A small quadcopter needs 400,000 of these folding arms a year, each carrying a motor 17.6 mm from its hinge and serving as a landing foot. Sizes are in mm from the hinge axis at ground level, x toward the motor: the hinge is a 3.5 post with 1° taper, between a shelf at z 9.0 and a boss face at z 15.3. A sprung ridge, 1.6 wide at its foot and 0.7 high with 45° flanks, presses up from the shelf at x -2.85 to -3.75. The open arm stops on a wall end at x 1.5, y above 3.8, but above z 13.5 that wall runs on to x 2.6; folded 127° clockwise, its side meets a rib at x 7, with the next motor's axis 13.6 away. The can is 7 x 16.5, its two 0.6 leads end in a 3.2 x 1.1 plug and must reach the body at the hinge, and a cap on the rim at z 18 has two legs 3.6 wide along the arm, at radius 4.28 with eyes from z 16.2, and two tabs 2.6 wide across it, down to z 16.6. Allow for a later guard, 1.5 mN m of motor torque and 1.2 m falls of the 46 g craft.

Falls and a snap-on cap call for a tough plastic, so the arm is moulded in PA6.

The beam is 6.1 mm deep and tapers toward the pod. It is hollow from below, which keeps the walls near 1 mm and gives the leads a channel.

The can stands on a floor at z 1.3, which puts its top 0.2 mm under the rim. The bore grips its tail and opens upward, and four crush ribs hold it upright. The plug passes a 4.2 mm hole in that floor, then a 1.9 x 3.9 mm opening at the root. There the leads wind round a sunk track, so folding unwinds them.

The bore follows the post's taper with about 0.2 mm of play. Two notches underneath lie 0.2 mm past the stops, so the ridge keeps pushing the arm home. A heel meets the wall end.

Recesses with barbs take the cap, and a window and a nick are left for the guard. Two rounded feet stand on the ground.

The part in CadQuery (millimetres):

```python
"""Arm CCW."""

import math
import cadquery as cq

ARM_LENGTH = 17.6  # fold axis to rotor axis
FOLD = 127  # the arms swing to the waist
WALL = 1
DRAFT, ROUND_DRAFT = 0.6, 1
SEAM = 13.5
SHELF_TOP = 9
POST_D = 3.5
POST_PLAY = 0.2
HEEL, HEEL_REACH, HEEL_END = 1.5, 4.7, 3.2  # a heel on the open arm butts against the wall end at x = HEEL
PIP_TO = 3.75
PIP_W = 1.6
PIP_H = 0.7
PIP_RAMP = 45
PRELOAD, NOTCH_LEAD = 0.2, 0.2  # the sprung ridge sits pressed down by PRELOAD, on the one flank of a notch that presses the arm on its stop
ARM_BOTTOM, ARM_TOP, ARM_CHAMFER = 9.2, 15.3, 0.6
ROOT_R, ARM_TAPER = 3.85, 3.4
POD_R, POD_WAIST, POD_TOP, POD_KNEE = 4.75, 4.85, 18, 4.8
POD_FOOT_R, POD_BOTTOM = 4.1, 0.5
FOOT_D, FOOT_OFFSET, FOOT_ANGLE, FOOT_ROUND = 2.1, 3.6, 122, 0.55
GROOVE_W, FIN_W, FIN_REACH, FIN_BOTTOM = 1.5, 0.9, 6.2, 1.6  # the leads climb between two fins
MOTOR_SEAT, MOTOR_GRIP, BORE_DRAFT = 1.3, 3, 0.65  # the bore grips the can's tail and opens above it
SEAT_HOLE, PASS_FROM, PASS_TO, PASS_W = 4.2, 2.65, 4.55, 3.9  # the motor's plug passes the pod's floor and the arm's root
TRACK_R, TRACK_FLOOR, TRACK_FROM, TRACK_TO = 2.5, 13.7, -165, 35  # the leads wind round the root in a sunk track
CLIP_R = 4.25
CLIP_W = 3.6
BARB_W = 2.1
BARB_H = 0.9
BARB_BOTTOM = 16.3
BARB = 0.3
TAB_W, TAB_BOTTOM = 2.6, 16.6
WINDOW_W, WINDOW_BOTTOM = 4.9, 11.8
NICK_W, NICK_BOTTOM, NICK_TOP, NICK_R = 3.6, 9.5, 10.4, 4.65
MOTOR_D = 7
MOTOR_BORE, CRUSH, CRUSH_R = MOTOR_D - 0.04, 0.09, 0.25
HUB_TOP = 26.5


def tan(degrees):
    return math.tan(math.radians(degrees))


def pad(x0, x1, y0, y1, z0, z1, draft=DRAFT):
    """A rib or a pocket: a rectangle at z0 that narrows toward z1 by its draft."""
    less = 2 * abs(z1 - z0) * tan(draft)
    return (
        cq.Workplane("XY", origin=((x0 + x1) / 2, (y0 + y1) / 2, z0))
        .rect(abs(x1 - x0), abs(y1 - y0))
        .workplane(offset=z1 - z0)
        .rect(abs(x1 - x0) - less, abs(y1 - y0) - less)
        .loft(ruled=True)
    )


def pin(x, y, d, z0, z1, draft=ROUND_DRAFT):
    """A boss or a cored hole: d across at z1, wider toward z0 by its draft."""
    height = abs(z1 - z0)
    return cq.Solid.makeCone(d / 2 + height * tan(draft), d / 2, height, cq.Vector(x, y, z0), cq.Vector(0, 0, z1 - z0))


def flank(along):
    """Half the width of the arm's beam at its lower edge."""
    return ROOT_R - along * tan(ARM_TAPER)


def ridge(start, end, width, height):
    """A ridge along x with the detent's ramps, standing on z = 0."""
    top = width / 2 - height / tan(PIP_RAMP)
    return (
        cq.Workplane("YZ", origin=(start, 0, 0))
        .polyline([(-width / 2, 0), (width / 2, 0), (top, height), (-top, height)])
        .close()
        .extrude(end - start)
    )


def beam_plan(z, inset):
    """The arm's outline from its round root to the pod's axis."""
    lean = math.radians(ARM_TAPER)
    radius = ROOT_R * math.cos(lean) - inset
    x, y = radius * math.sin(lean), radius * math.cos(lean)
    end = y - (ARM_LENGTH - x) * math.tan(lean)
    return (
        cq.Workplane("XY", origin=(0, 0, z))
        .moveTo(x, y)
        .threePointArc((-radius, 0), (x, -y))
        .lineTo(ARM_LENGTH, -end)
        .lineTo(ARM_LENGTH, end)
        .close()
        .val()
    )


def pod_recess(width, z0, z1, turn, floor=CLIP_R):
    """A flat-sided recess in the pod's wall, about the pod's own axis."""
    return (
        cq.Workplane("XY", origin=(0, 0, z0))
        .box(POD_R + 0.3, width, z1 - z0, centered=(False, True, False))
        .cut(cq.Workplane("XY").circle(floor).extrude(HUB_TOP, both=True))
        .rotate((0, 0, 0), (0, 0, 1), turn)
    )


def pod_barbs():
    """The two ramps that the cap's clips snap over, about the pod's own axis."""
    return (
        cq.Workplane("XZ")
        .polyline([(CLIP_R - 0.1, BARB_BOTTOM), (CLIP_R + BARB, BARB_BOTTOM), (CLIP_R + BARB, BARB_BOTTOM + 0.15), (CLIP_R - 0.1, BARB_BOTTOM + BARB_H + 0.2)])
        .close()
        .revolve(360, (0, 0, 0), (0, 1, 0))
        .intersect(cq.Workplane("XY").box(12, BARB_W, 2 * HUB_TOP))
    )


def beam_channel():
    """The channel under the beam, open to the floor."""
    start, end = ROOT_R + 0.2, ARM_LENGTH - FIN_REACH - 0.1
    plans = []
    for z, wall in ((ARM_BOTTOM - 0.1, 0.9), (ARM_TOP - WALL, 1.1)):
        plans.append(
            cq.Workplane("XY", origin=(0, 0, z))
            .polyline([(start + wall - 0.9, wall - flank(start)), (end - wall + 0.9, wall - flank(end)), (end - wall + 0.9, flank(end) - wall), (start + wall - 0.9, flank(start) - wall)])
            .close()
            .val()
        )
    return cq.Solid.makeLoft(plans, True)


def motor_bore():
    seat = cq.Workplane("XY", origin=(ARM_LENGTH, 0, MOTOR_SEAT))
    # four crush ribs hold the can upright
    ribs = seat.polarArray((MOTOR_D - CRUSH) / 2 + CRUSH_R, 45, 360, 4).circle(CRUSH_R).extrude(POD_TOP - MOTOR_SEAT)
    return (
        cq.Workplane("XY", origin=(ARM_LENGTH, 0, MOTOR_SEAT))
        .circle(MOTOR_BORE / 2)
        .extrude(POD_TOP - MOTOR_SEAT)
        .union(pin(ARM_LENGTH, 0, MOTOR_BORE, POD_TOP, MOTOR_SEAT + MOTOR_GRIP, BORE_DRAFT))
        .cut(ribs)
        .union(cq.Solid.makeCone(MOTOR_BORE / 2 - 0.1, MOTOR_BORE / 2 + 0.3, 0.7, cq.Vector(ARM_LENGTH, 0, POD_TOP - 0.7)))
    )


def detent_notches():
    """The notches under the arm's root for open and folded. Each lies a little past its stop."""
    sunk_in = SHELF_TOP + PIP_H - PRELOAD - ARM_BOTTOM
    width = PIP_W - 2 * (PIP_H - sunk_in) / tan(PIP_RAMP) + 2 * NOTCH_LEAD
    notch = ridge(POST_D / 2 - 0.2, PIP_TO + 0.5, width, sunk_in + PRELOAD)
    return [notch.translate((0, lead, ARM_BOTTOM)).rotate((0, 0, 0), (0, 0, 1), angle) for angle, lead in ((180, -NOTCH_LEAD), (180 + FOLD, NOTCH_LEAD))]


def lead_track():
    """The leads lie round a collar, below the face that the boss bears on; its sloping outer wall lets them unwind as the arm folds."""
    return (
        cq.Workplane("XZ")
        .polyline([(TRACK_R + 0.03, TRACK_FLOOR), (TRACK_R + 0.5, TRACK_FLOOR), (TRACK_R + 1.2, ARM_TOP), (TRACK_R, ARM_TOP)])
        .close()
        .revolve(TRACK_TO - TRACK_FROM, (0, 0, 0), (0, 1, 0))
        .rotate((0, 0, 0), (0, 0, 1), TRACK_FROM)
    )


rise = ARM_TOP - ARM_CHAMFER - ARM_BOTTOM
pod = (ARM_LENGTH, 0, 0)

beam = cq.Solid.makeLoft([beam_plan(ARM_BOTTOM, 0), beam_plan(ARM_BOTTOM + rise, rise * tan(ROUND_DRAFT)), beam_plan(ARM_TOP, ARM_CHAMFER)], True)
pod_body = (
    cq.Workplane("XZ")
    .polyline([(ARM_LENGTH + r, z) for r, z in ((0, POD_BOTTOM), (POD_FOOT_R - 0.4, POD_BOTTOM), (POD_FOOT_R + 0.1, POD_BOTTOM + 0.4), (POD_R, POD_KNEE), (POD_WAIST, ARM_BOTTOM),
                                                (POD_R - 0.05, POD_TOP - 0.35), (POD_R - 0.4, POD_TOP), (0, POD_TOP))])
    .close()
    .revolve(360, (ARM_LENGTH, 0, 0), (ARM_LENGTH, 1, 0))
)
arm = cq.Workplane(obj=beam).union(pod_body)

# the fins
fins = (
    cq.Workplane("XZ")
    .polyline([(ARM_LENGTH - r, z) for r, z in ((3, FIN_BOTTOM), (3, ARM_BOTTOM), (FIN_REACH, ARM_BOTTOM), (FIN_REACH - 0.1, POD_KNEE - 0.6), (FIN_REACH - 0.9, FIN_BOTTOM))])
    .close()
    .extrude(3, both=True)
    .intersect(pad(0, ARM_LENGTH, -GROOVE_W / 2 - FIN_W - 0.15, GROOVE_W / 2 + FIN_W + 0.15, ARM_BOTTOM, 0))
)
arm = arm.union(fins)

# the heel
heel = (
    cq.Workplane("XY", origin=(0, 0, ARM_BOTTOM))
    .polyline([(HEEL, ROOT_R - 1), (HEEL_END, ROOT_R - 1), (HEEL_END, flank(HEEL_END) - 0.1), (HEEL + 0.6, HEEL_REACH - 0.2), (HEEL, HEEL_REACH)])
    .close()
    .extrude(SEAM - 0.2 - ARM_BOTTOM, taper=DRAFT)
)
arm = arm.union(heel).cut(beam_channel())

foot = (
    cq.Workplane(obj=cq.Solid.makeCone(FOOT_D / 2 - 0.15, FOOT_D / 2, POD_KNEE, cq.Vector(FOOT_OFFSET, 0, 0)))
    .edges("<Z")
    .fillet(FOOT_ROUND)
)
for side in (1, -1):
    arm = arm.union(foot.rotate((0, 0, 0), (0, 0, 1), side * FOOT_ANGLE).translate(pod))

# the motor's seat and the way of its leads
arm = (
    arm.cut(motor_bore())
    .cut(cq.Workplane("XY", origin=pod).circle(SEAT_HOLE / 2).extrude(MOTOR_SEAT + 0.5, both=True))
    .cut(pad(ARM_LENGTH - 7, ARM_LENGTH - 4.25, -GROOVE_W / 2 - 0.1, GROOVE_W / 2 + 0.1, 0, ARM_TOP - WALL - 0.1))
    .cut(pad(ARM_LENGTH - 6, ARM_LENGTH, -GROOVE_W / 2 - 0.1, GROOVE_W / 2 + 0.1, 0, MOTOR_SEAT + 1.6))
    .cut(pad(PASS_FROM, PASS_TO, -PASS_W / 2, PASS_W / 2, ARM_BOTTOM - 0.1, ARM_TOP + 0.1))
    .cut(lead_track())
)

# recesses and barbs for the cap, and the window and the nick for a propeller guard
for turn in (0, 180):
    arm = arm.cut(pod_recess(CLIP_W + 0.2, ARM_TOP, POD_TOP + 1, turn).translate(pod))
    arm = arm.cut(pod_recess(TAB_W + 0.2, TAB_BOTTOM - 0.15, POD_TOP + 1, turn + 90).translate(pod))
arm = (
    arm.cut(pod_recess(WINDOW_W, WINDOW_BOTTOM, ARM_TOP, 0).translate(pod))
    .cut(pod_recess(NICK_W, NICK_BOTTOM, NICK_TOP, 0, NICK_R).translate(pod))
    .union(pod_barbs().translate(pod))
)

# the pivot's bore
arm = arm.cut(pin(0, 0, POST_D + POST_PLAY, ARM_BOTTOM - 0.1, ARM_TOP + 0.1))
arm = arm.cut(cq.Solid.makeCone(POST_D / 2 + 0.45, POST_D / 2, 0.45, cq.Vector(0, 0, ARM_BOTTOM)))
for notch in detent_notches():
    arm = arm.cut(notch)

result = arm
```
